Each link of a small robot arm is a composite tube with a 57 mm bore. A joint servo sits partly inside its end. Design the piece that fixes the servo to the tube.

The servo's flat rear face stands square to the tube's axis, 25.75 mm inside the end. It has four M3 threads, 6 mm deep, at ±10 mm sideways and ±12 mm in height from the axis. The tube's wall must not be drilled.

A cable bush, 13 mm in diameter, passes 19.5 mm to one side of the axis, and the cable goes on down the tube. The bending moment at the servo's face reaches 8.7 N m. The servo's axis must end up parallel to the joint axis at the tube's other end. Weight counts, since the arm carries it. Two go in each robot: 300 a year.

With no holes allowed in the tube, the load has to pass through glue. I use a turned aluminium cup, 56.8 mm in diameter, which leaves a 0.1 mm gap all round. That gap also lets a jig set the servo parallel while the glue cures.

The cup is 24 mm long. The moment puts at most 8,700 / (π x 28.4² x 24) = 0.14 MPa of shear into the bond.

The floor against the servo is 8 mm thick. M3 x 12 screws then reach 4 mm into the 6 mm threads and cannot bottom. The two rows are 24 mm apart, so each screw carries 8,700 / 24 / 2 = 181 N. Behind the floor the cup is bored to 53 mm. This saves weight, leaves a 1.9 mm skirt and gives the cable room. The bush's 13.1 mm hole just fits inside that bore. The holes are drilled in a jig after turning.

The model, in build123d:

```python
"""Bulkhead. The origin is on the servo's output axis, 44.75 mm in front of its rear face; x points out of the tube's end, z along the servo's axis."""

from itertools import product as grid
from build123d import *

CUT = Mode.SUBTRACT
X = Vector(1, 0, 0)
BOTH = (1, -1)
CLEAR = {2.5: 2.9, 3: 3.4, 4: 4.5, 5: 5.5, 6: 6.6, 8: 9}
GLUE = 0.1
BIG_TAIL = 44.75
BIG_TAIL_HOLES = [Vector(-BIG_TAIL, a * 10, b * 12) for a, b in grid(BOTH, BOTH)]
TUBE_D = 60
TUBE_WALL = 1.5
PLUG_D = TUBE_D - 2 * TUBE_WALL - 2 * GLUE
BULKHEAD_T, BULKHEAD_L, BULKHEAD_BORE, BUSH_D, CABLE_HOLE = 8, 24, 53, 13, Vector(0, 19.5, 0)


def facing(point, way):
    return Plane(point, z_dir=way).location


def rods(points, way, d, length, mode=Mode.ADD):
    with Locations(*(facing(Vector(p) + way * length / 2, way) for p in points)):
        Cylinder(d / 2, length, mode=mode)


def holes(points, way, d, depth):
    rods(points, way, d, depth, CUT)


# Carries a joint servo inside its tube. A jig holds the servo's axis parallel to the joint axis at the tube's other end, at the link's length, while the glue cures
with BuildPart() as bulkhead:
    rods([-BIG_TAIL * X], -X, PLUG_D, BULKHEAD_L)
    holes([-(BIG_TAIL + BULKHEAD_T) * X], -X, BULKHEAD_BORE, BULKHEAD_L)
    holes(BIG_TAIL_HOLES, -X, CLEAR[3], BULKHEAD_T)
    holes([CABLE_HOLE - BIG_TAIL * X], -X, BUSH_D + GLUE, BULKHEAD_T)

result = bulkhead.part
```
